A depth camera sits on two upright posts, and this part joins them. Zero is under the camera's middle; x runs along its width and y to the rear.

- Camera: 98 wide, 22 deep and 26 high, with round ends, so its underside is flat over the middle 72 only. It has M3 threads at (±31, 0), 6 deep. It must sit flat on the part.
- Posts: tops of 9 × 16, centred at (±20.5, -3), each with an M3 thread in its middle.
- The posts hang on friction hinges. Pupils tilt the camera by pushing it, and the hinges give way at 0.3 N m, up to their stops at 20° each way.
- The camera weighs 92 g.
- Indoors, in plain view.
- 1,000 a year.

The post screws come from above and end up under the camera, so their heads must vanish into the part. An M3 countersink is 6.7 mm wide and here 1.7 mm deep. In 2 mm sheet it would leave a rim of only 0.3 mm, so I take 3 mm 5052-H32, which leaves 1.3 mm under the head.

Strength doesn't decide it. A push of 0.3 N m twists each end with 150 N mm, about 2.5 MPa in a section of 22 × 3. At the hinges' stops a pupil can push harder. I assume 50 N on the camera's top edge, 27.5 mm above the plate's middle: that twists each end with 690 N mm, about 11 MPa, and 5052-H32 yields in shear at about 90 MPa.

The plate is 74 × 22 mm: as deep as the camera, so no ledge shows, and long enough to leave 4.3 mm beyond the camera's screw holes. Those are plain 3.4 mm holes, and their screws come up from below, outside the posts. The last 1 mm at each end lies under the camera's rounding, which has risen only 0.04 mm there. The outline and pilot holes are cut by laser, the countersinks are drilled in a jig, and black anodising finishes it.

CAD program (build123d, mm):

```python
"""Camera plate."""

from build123d import *

SIDES = (1, -1)
CLEAR_M3 = 3.4
CAMERA_L = 22
CAMERA_SCREW_X = 31
MOUNT_FRONT = -21
MOUNT_W = 50
POST_W = 9
POST_L = 16
POST_X = (MOUNT_W - POST_W) / 2
POST_Y = MOUNT_FRONT + POST_L / 2
CRADLE_W, CRADLE_T, SINK_M3 = 74, 3, 6.72
CRADLE_Y = MOUNT_FRONT + CAMERA_L / 2


def mirrored(points):
    return [(s * x, y) for x, y in points for s in SIDES]


with BuildPart() as plate:
    with BuildSketch():
        RectangleRounded(CRADLE_W, CAMERA_L, 1)
        with Locations(*mirrored([(CAMERA_SCREW_X, 0)])):
            Circle(CLEAR_M3 / 2, mode=Mode.SUBTRACT)
    extrude(amount=CRADLE_T)
    with Locations(*[(s * POST_X, POST_Y - CRADLE_Y, CRADLE_T) for s in SIDES]):
        CounterSinkHole(CLEAR_M3 / 2, SINK_M3 / 2, counter_sink_angle=90)

result = plate.part
```
